Holder for the oil damper that stops a switch's pole shaft after opening. It goes on the outer face of a 4 mm structural steel frame plate.

- The damper stands upright, its axis 14 mm from the plate's face. It has an M14 × 1.5 thread along its body.
- It is set by screwing it up or down, then locked from above with a nut 17 mm across flats.
- The shaft's arm strikes it from below with an estimated 10 J, taken over 11.5 mm, at each of 10,000 openings.
- A tension spring 22 mm across passes behind. Its axis is 30.5 mm from the plate's face and at least 26.3 mm behind the damper's.
- Indoors, in a steel switchboard.
- Quantity: 2000 a year.

Here the damper stands clear of the plate, so the holder must bridge 14 mm and still offer a broad face to weld. A round boss would touch the plate only along a line. I saw a piece 18 mm long from 25 mm square S355 bar, which lies flat on the plate and needs no milling.

The M14 × 1.5 thread runs right through. It is 1.5 mm off the block's middle, because the axis is 14 mm from the plate and the bar is 25 deep. That leaves 7 mm of steel toward the plate and 4 mm on the far side.

The blow averages 10 / 0.0115 = 870 N, upward. Acting 14 mm from the plate, it also tries to tip the block with 870 × 0.014 = 12 N·m. Over the 18 mm of height, that is a pull of about 680 N at one edge and a push at the other.

The 25 mm width leaves nearly 4 mm to the spring behind. The sawn top is the nut's seat.

The part in CadQuery (millimetres):

```python
"""Damper block. Square bar, tapped M14 x 1.5 about z and welded to the outside of the left frame plate."""

import cadquery as cq

POLE_PITCH = 115
POLES = [(k - 1.5) * POLE_PITCH for k in range(4)]  # N, L1, L2, L3
MID = POLES[2]  # middle of the front cover and the mechanism
FRAME_IN = 30
FRAME_T = 4
FRAME_OUT = FRAME_IN + FRAME_T
DAMPER_D = 14
DAMPER_BOSS_L = 18
BRAKE_X = MID - FRAME_OUT - 14
BRAKE_BLOCK_W = 25

plate = MID - FRAME_OUT - BRAKE_X
block = (
    cq.Workplane("XY")
    .moveTo(plate - BRAKE_BLOCK_W / 2, 0)
    .rect(BRAKE_BLOCK_W, BRAKE_BLOCK_W)
    .moveTo(0, 0)
    .circle(DAMPER_D / 2)
    .extrude(DAMPER_BOSS_L)
)

result = block
```
